Please design the plate that carries the electronics of a small quadcopter, under its computer. Measure from the plate's centre, z = 0 at its underside.

It lies on a hub with two pins, 3 mm across and 2.4 mm high, at (±24, 12), and pilot holes at (±21.5, 0) for countersunk 2.5 × 10 mm screws, heads 5 mm across. These must go at least 6 mm into the hub. Posts bound the plate at x = ±33.

On top go:
- a speed controller on rubber grommets 4.5 mm across, holes on 16 × 16 mm about (21.5, 0); its 2.2 mm screws reach 4.4 mm below the grommets;
- a regulator board, 20 × 26 × 1.2 mm, centred on (-21.5, 2), with holes at (-22.8, -7.6) and (-14.7, 12) for 2.2 × 6 mm screws; its solder joints need 2 mm free below;
- an inertial board on a soft pad, 16 × 26 mm, at the centre.

The boards weigh a few grams each. Five plates a year.

Loads are small, so screw length and flatness decide the shape. The plate is PETG, 65.4 × 32 × 3 mm, printed flat with its bosses up. It clears the posts by 0.3 mm at each end. With 3 mm of plate, 7 mm of each hub screw is left for the hub, and the countersinks keep the heads flush under the boards.

Four 5 mm bosses, 1.6 mm high, carry the controller. With the plate they give 4.6 mm of depth for 4.4 mm of screw. The regulator's bosses are 2.4 mm high: they clear its solder joints and hold the 4.8 mm of screw left below the board. Its two screws lie on a diagonal, so a third boss without a hole at (-28.5, 8) stops it rocking.

A recess of 16.6 × 26.6 mm, 0.6 mm deep, places the soft pad. The pin holes are drilled to 3.3 mm and the board screws' pilot holes to 1.8 mm.

The model, in build123d:

```python
"""Deck."""

from build123d import *

FIT = 0.3  # between printed pieces
LEAD_IN = 0.4
CSK_HEAD = 5
CSK_CLEAR = 2.8
PAN_PILOT = 1.8
BODY_L = 80
BODY_W = 32
POST = 7
CORE_L = BODY_L - 2 * POST - 2 * FIT  # hub and deck, between the post frames
DECK_SCREW_X = 21.5
DECK_PINS = [(-24, 12), (24, 12)]
DECK_PIN_D = 3
DECK_T = 3
BOSS_D = 5  # under the boards
ESC_X = 21.5
ESC_HOLES = 16
ESC_BOSS_H = 1.6
REG_AT = (-21.5, 2)
REG_BOSS_H = 2.4
REG_HOLES = [(-1.3, -9.6), (6.8, 10)]
REG_RESTS = [(-7, 6)]
IMU_L = 16
IMU_W = 26
FOAM_SEAT = 0.6
ON_BASE = (Align.CENTER, Align.CENTER, Align.MIN)
ESC_PLACES = [(ESC_X + sx * ESC_HOLES / 2, sy * ESC_HOLES / 2) for sx in (-1, 1) for sy in (-1, 1)]
REG_PLACES = [(REG_AT[0] + x, REG_AT[1] + y) for x, y in REG_HOLES]
DECK_SCREWS = [(-DECK_SCREW_X, 0), (DECK_SCREW_X, 0)]

with BuildPart() as deck:
    Box(CORE_L, BODY_W, DECK_T, align=ON_BASE)
    chamfer(deck.edges().group_by(Axis.Z)[-1].filter_by(Axis.X), LEAD_IN)
    with BuildSketch(Plane.XY.offset(DECK_T)):
        Rectangle(IMU_L + 2 * FIT, IMU_W + 2 * FIT)  # seat of the foam pad
    extrude(amount=-FOAM_SEAT, mode=Mode.SUBTRACT)
    with Locations(*[(x, y, DECK_T) for x, y in ESC_PLACES]):
        Cylinder(BOSS_D / 2, ESC_BOSS_H, align=ON_BASE)
    with Locations(*[(REG_AT[0] + x, REG_AT[1] + y, DECK_T) for x, y in REG_HOLES + REG_RESTS]):
        Cylinder(BOSS_D / 2, REG_BOSS_H, align=ON_BASE)
    with Locations(*ESC_PLACES, *REG_PLACES):
        Hole(PAN_PILOT / 2)
    with Locations(*[(x, y, DECK_T) for x, y in DECK_SCREWS]):
        CounterSinkHole(CSK_CLEAR / 2, CSK_HEAD / 2, counter_sink_angle=90)
    with Locations(*DECK_PINS):
        Hole((DECK_PIN_D + FIT) / 2)

result = deck.part
```
